This part holds two copper charging strips at the back of a mobile robot and keeps them apart from its steel deck. Up to 58 V and 10 A pass through the strips. A charging post presses on each with 25 N.

Datum: robot centre, y to the rear, z from the ground.
- Deck top at z 200; its edge is at y 390. Three M5 threads in it at x -110, 0 and 110, y 366.
- The strips are 2 thick and 80 wide, centred at x ±55. They lie flat on top of the part and turn down over its rear face, with an inner bend radius of 2; their contact faces must come to y 416. Each has two 4.5 holes, 50 apart, at y 372.
- Everything passes through a body window 250 wide, from z 198 to 223, closed by a foam collar.

Rain and road salt reach the rear face. 150 a year.

The job is insulation, a flat seat and little force, so a plain block will do. Acetal insulates, takes up hardly any water and saws cleanly. At 150 a year a length of flat bar with drilled holes beats any mould.

It is 240 x 56 x 18. With the strips on top it reaches z 220 and passes the window with room for the collar. Its rear face lies at y 412; the strip's leg clears it by 2 for the bend, and its contact face comes to 416. The overhang keeps the strips' legs 24 from the deck's steel edge.

Three 5.5 holes take the deck screws. Their heads fall beside and between the strips, about 10 clear of live metal.

Four 5 mm holes take M4 brass inserts, 8 long. With 12 mm screws through the strips, 8 of air remains between the screw ends and the deck.

CAD program (CadQuery, mm):

```python
"""Charging block. Its origin is the middle of its underside, at x 0, y 384, z 200 from the robot's datum."""

import cadquery as cq

SIDES = (1, -1)  # +x, -x; the front is -y
CLEAR = {3: 3.4, 4: 4.5, 5: 5.5, 6: 6.6, 8: 9, 10: 10.5}  # clearance holes, ISO 273
DOCK_BLOCK, DOCK_Y, DOCK_SCREWS = (240, 56, 18), 384, ((-110, 366), (0, 366), (110, 366))
INSERT_HOLE = 5
CONTACT_X = 55
CONTACT_SCREWS = 50
CONTACT_Y = 372
CONTACT_HOLES = [(side * CONTACT_X + end * CONTACT_SCREWS / 2, CONTACT_Y) for side in SIDES for end in SIDES]

result = (
    cq.Workplane("XY")
    .box(*DOCK_BLOCK, centered=(True, True, False))
    .faces(">Z")
    .workplane(origin=(0, 0, 0))
    .pushPoints([(x, y - DOCK_Y) for x, y in DOCK_SCREWS])
    .hole(CLEAR[5])
    .faces(">Z")
    .workplane(origin=(0, 0, 0))
    .pushPoints([(x, y - DOCK_Y) for x, y in CONTACT_HOLES])
    .hole(INSERT_HOLE)
)
```
